A trailer wheel turns on two 6003 bearings, 17 x 35 x 10 mm, on a fixed 17 mm axle. An M8 screw in the axle's end clamps the inner rings with about 10 kN against a shoulder. Something must carry that clamping force from one inner ring to the other, or the bearings are squeezed sideways.

The facing sides of the two bearings are 42 mm apart, the same as the shoulders in the hub that seat the outer rings. The inner rings are 22.8 mm across on their faces; nothing may touch the seals or outer rings beyond that. The hub's bore around the space is 28 mm and turns. The space is sealed and dry. Twenty a year.

The part is a plain tube in compression, so a turned ring of aluminium 6061-T6 does the job and is quick to make from bar.

Its length is the size that matters: once clamped, it must equal the distance between the hub's shoulders, or the inner rings put a side load on the balls. It is drawn at that distance, 42 mm, but 10 kN shortens it by 0.04 mm. So measure the distance in the hub and turn the spacer 0.02 to 0.06 mm longer; the bearings' own play takes up the 0.02 mm that may remain either way. Both ends are faced square in the lathe.

The bore is 17.2 mm, which slides over the 17 mm axle. The outside is 22 mm, just inside the 22.8 mm faces of the inner rings, so it bears on nearly their whole width and stays off the seals. It also leaves 3 mm to the turning hub. The section is 148 mm², so 10 kN gives 68 MPa, well below the alloy's yield.

The part in build123d (millimetres):

```python
"""Hub spacer."""

import math
from build123d import *

HUB_Z = 32
WHEEL_BEARING = (17, 35, 10)
HUB_SPACER_Z = HUB_Z - 1 - WHEEL_BEARING[2]
HUB_SPACER = [(8.6, -HUB_SPACER_Z), (11, -HUB_SPACER_Z), (11, HUB_SPACER_Z), (8.6, HUB_SPACER_Z)]


def turns(points, radii):
    """For each inner corner of a polyline: where its rounding begins, its middle, where it ends, and the angle turned."""
    out = []
    for a, b, c, r in zip(points, points[1:], points[2:], radii):
        u, v = (b - a).normalized(), (c - b).normalized()
        angle = math.acos(max(-1, min(1, u.dot(v))))
        reach = r * math.tan(angle / 2)
        middle = b + (v - u).normalized() * r * (1 / math.cos(angle / 2) - 1) if r else b
        out.append((b - u * reach, middle, b + v * reach, math.degrees(angle)))
    return out


def path(points, radii):
    """A wire of lines and tangent arcs."""
    points, edges = [Vector(p) for p in points], []
    here = points[0]
    for start, middle, end, _ in turns(points, radii):
        if (start - here).length > 1e-6:
            edges.append(Edge.make_line(here, start))
        if (end - start).length > 1e-6:
            edges.append(Edge.make_three_point_arc(start, middle, end))
        here = end
    return Wire([*edges, Edge.make_line(here, points[-1])] if (points[-1] - here).length > 1e-6 else edges)


def radius(corner):
    return corner[2] if len(corner) > 2 else 0


def outline(corners):
    """A face from its corners (u, v, radius)."""
    points = [Vector(c[0], c[1]) for c in corners]
    start = turns([points[-1], points[0], points[1]], [radius(corners[0])])[0][2]
    face = Face(path([start, *points[1:], points[0], start] if radius(corners[0]) else [*points, start], [radius(c) for c in [*corners[1:], corners[0]]]))
    return face if face.normal_at().Z > 0 else -face


profile = HUB_SPACER

with BuildPart() as piece:
    with BuildSketch(Plane.XZ):
        add(outline(profile))
    revolve(axis=Axis.Z)

result = piece.part
```
